To drop a used tip, a pipette pushes this part 7 mm down over its tip cone. The cone's end face is the datum. The cone is Ø7.7 at 13 mm, Ø7.6 at 14, Ø8.7 at 90 and Ø10.7 from 97; then come a hexagon, 11 mm across flats, from 103 to 113, and a body that widens from 109 to Ø14.6 at 113, under a flange at 115.5. From 108 mm up the part moves inside the handle's foot, whose opening has a radius of 11 mm round the axis and one of 7.85 mm round a point 10.5 mm behind it, joined by tangents. The tip's collar, Ø8.4, has its top at 9 mm. The pusher acts 13.8 mm behind the axis: its shoulders press down at 115 mm with up to 30 N. Below them two sprung prongs, 2.8 mm thick and 4 mm wide together, end after 2 mm in barbs 5.1 mm wide. The part pulls off by hand for a 121 °C autoclave and must enter a 14 mm tube for 60 mm above the collar. 20,000 yearly.

Steam, splashes and a thin long shape point to medical PP, moulded on one core and stripped off it. So the wall is even, 0.85 to about 1 mm, and both faces widen upward.

The end has a Ø7.9 bore. It clears the cone by 0.12 mm a side at the tightest place and still catches the Ø8.4 collar on 6.4 mm². It rests at 10.5 mm, so 1.5 mm is free before it touches the tip and 5.5 mm is left to push it off. Outside it grows only from Ø9.6 to Ø11.4 over the first 80 mm, which suits the tube, then flares to Ø17 over the hexagon and body.

A 2 mm lug at the top has a slot, 4.2 by 3.1 mm, that the barbs snap through. Two gussets carry the lug's overhang. The offset push tries to tilt the sleeve with 30 × 13.8 = 414 N·mm, but over its 104.5 mm length that is only 4 N a side.

CAD program (build123d, mm):

```python
"""Sleeve. Its origin is on the axis at its lower end, 10.5 mm above the cone's end face; Z points up and X to the back."""

from math import radians, sqrt, tan
from build123d import *

DRAFT = 0.52  # degrees, on long cores
SLOPE = tan(radians(DRAFT))
PLAY = 0.15  # a side, where moulded pieces slide
FIT = 0.1  # a side, where they only locate
SLEEVE_Z = 10.5
FRAME_Z = 117
BACK_X = 10.5
CONE_FLANGE = 1.5
SLEEVE_BORE = 7.9  # under the 8.4 collar of a "tip 1000"
SLEEVE_LINE = (4.8, 0, 0.3), (5.1, 17.5), (5.7, 80), (8.4, 97.5)
BLADE_X = 13.8
TONGUE_T = 2.8
PRONG_W = 4
LUG_R = (9.5, 7.3)
LUG_T = 2
GUSSET_Y = 4
GUSSET_H = 5
SLEEVE_WALL = 0.95
SLEEVE_GAP = 0.5
SLEEVE_TOP = FRAME_Z - CONE_FLANGE - SLEEVE_GAP


def section(*points):
    """A closed outline of (x or radius, z) in the middle plane; a third number rounds that corner."""
    face = Face(Wire.make_polygon([(x, 0, z) for x, z, *_ in points]))
    for x, z, radius in (point for point in points if len(point) == 3):
        face = face.fillet_2d(radius, face.vertices().sort_by_distance((x, 0, z))[:1])
    return face


def egg(r, x, end_r, z=0):
    """A plan section: a circle on the axis, a smaller one at x, and their tangents."""
    s = (r - end_r) / x
    a, b = (r * s, r * sqrt(1 - s * s)), (x + end_r * s, end_r * sqrt(1 - s * s))
    way = 1 if x > 0 else -1
    with BuildSketch(Plane.XY.offset(z)) as plan:
        with BuildLine():
            ThreePointArc(a, (-way * r, 0), (a[0], -a[1]))
            Line((a[0], -a[1]), (b[0], -b[1]))
            ThreePointArc((b[0], -b[1]), (x + way * end_r, 0), b)
            Line(b, a)
        make_face()
    return plan.sketch.face()


top, bore, (*_, knee, mouth) = SLEEVE_TOP - SLEEVE_Z, SLEEVE_BORE / 2, SLEEVE_LINE
with BuildPart() as sleeve:
    revolve(section((0, 0), *SLEEVE_LINE, (mouth[0] + 0.15, top), (0, top)), Axis.Z)
    extrude(egg(LUG_R[0], BACK_X, LUG_R[1], top), LUG_T, dir=(0, 0, -1))  # the lug that the pusher latches in
    for y in (GUSSET_Y, -GUSSET_Y):
        for drop, reach, thick in ((0, BLADE_X, 1.1), (GUSSET_H, 7, 0.8)):
            with BuildSketch(Plane.XY.offset(top - LUG_T - drop)), Locations((0, y)):
                Rectangle(reach, thick, align=(Align.MIN, Align.CENTER))
        loft()
    revolve(section(
        (0, 0), (bore, 0), (bore + knee[1] * SLOPE, knee[1] + 0.5), (mouth[0] - SLEEVE_WALL, mouth[1]),
        (mouth[0] + 0.15 - SLEEVE_WALL, top), (0, top)), Axis.Z, mode=Mode.SUBTRACT)
    with Locations((BLADE_X, 0, top)):
        Box(TONGUE_T + 2 * PLAY, PRONG_W + 2 * FIT, 2 * LUG_T, mode=Mode.SUBTRACT)

result = sleeve.part
```
